- Behind a service opening in a robot's ABS cover, something must carry the small hatch that closes it flush.
- Datum: the opening's centre, on the cover's inner face.
- Cover: 3 thick, opening 126 x 68 with 6 corner radii. Its wall is flat from 46 below the centre to 40 above.
- Hatch: 3 thick, 124.5 x 66.5, with four 2.9 x 9.5 tapping screws at (±54, ±25).
- A grease gun and a hand lamp must pass: keep at least 80 x 50 open.
- A steel plate stands 15 behind the cover.
- Loads are a push by hand. Indoors. 150 a year.

A flat ring does the whole job, so I rout it from 6 mm ABS sheet and drill the pilot holes. It must not be laser-cut: ABS melts and chars under the beam, and its fumes contain hydrogen cyanide. ABS also bonds well to a cover of the same material.

Outside it measures 138 x 76. That overlaps the cover by 6 at the ends and 4 above and below, which gives about 1,900 mm² of glue face and stays on the flat part of the wall.

Inside it is open by 94 x 56, so the grease gun has room. The ledge is wide at the ends, 16 within the opening, because the screws sit there; along the long sides 6 is enough to support the hatch.

The screws pass 3 of hatch and have 6.5 left, so 6 of sheet uses nearly all their thread. Their 2.3 pilot holes go right through, and the tips stand out by half a millimetre, well short of the steel plate.

CAD program (OpenSCAD, mm):

```openscad
// Hatch frame.

$fn = 96;

HATCH_W = 126;
HATCH_H = 68;
HATCH_R = 6;
HATCH_SCREWS = [for (u = [-1, 1], v = [-1, 1]) [u * (HATCH_W / 2 - 9), v * (HATCH_H / 2 - 9)]];
HATCH_FRAME_T = 6;
PILOT = 2.3;
eps = 0.01;

module rounded(w, h, r) {
    offset(r = r)
        square([w - 2 * r, h - 2 * r], center = true);
}

// Round bores from z = 0 down to the given depth, open at both ends.
module holes(places, d, depth) {
    for (p = places)
        translate([p[0], p[1], -depth - eps])
            cylinder(d = d, h = depth + 2 * eps);
}

module hatch_frame() {
    difference() {
        translate([0, 0, -HATCH_FRAME_T])
            linear_extrude(height = HATCH_FRAME_T)
                difference() {
                    rounded(HATCH_W + 12, HATCH_H + 8, HATCH_R);
                    rounded(HATCH_W - 32, HATCH_H - 12, HATCH_R);
                }
        holes(HATCH_SCREWS, PILOT, HATCH_FRAME_T);
    }
}

hatch_frame();
```
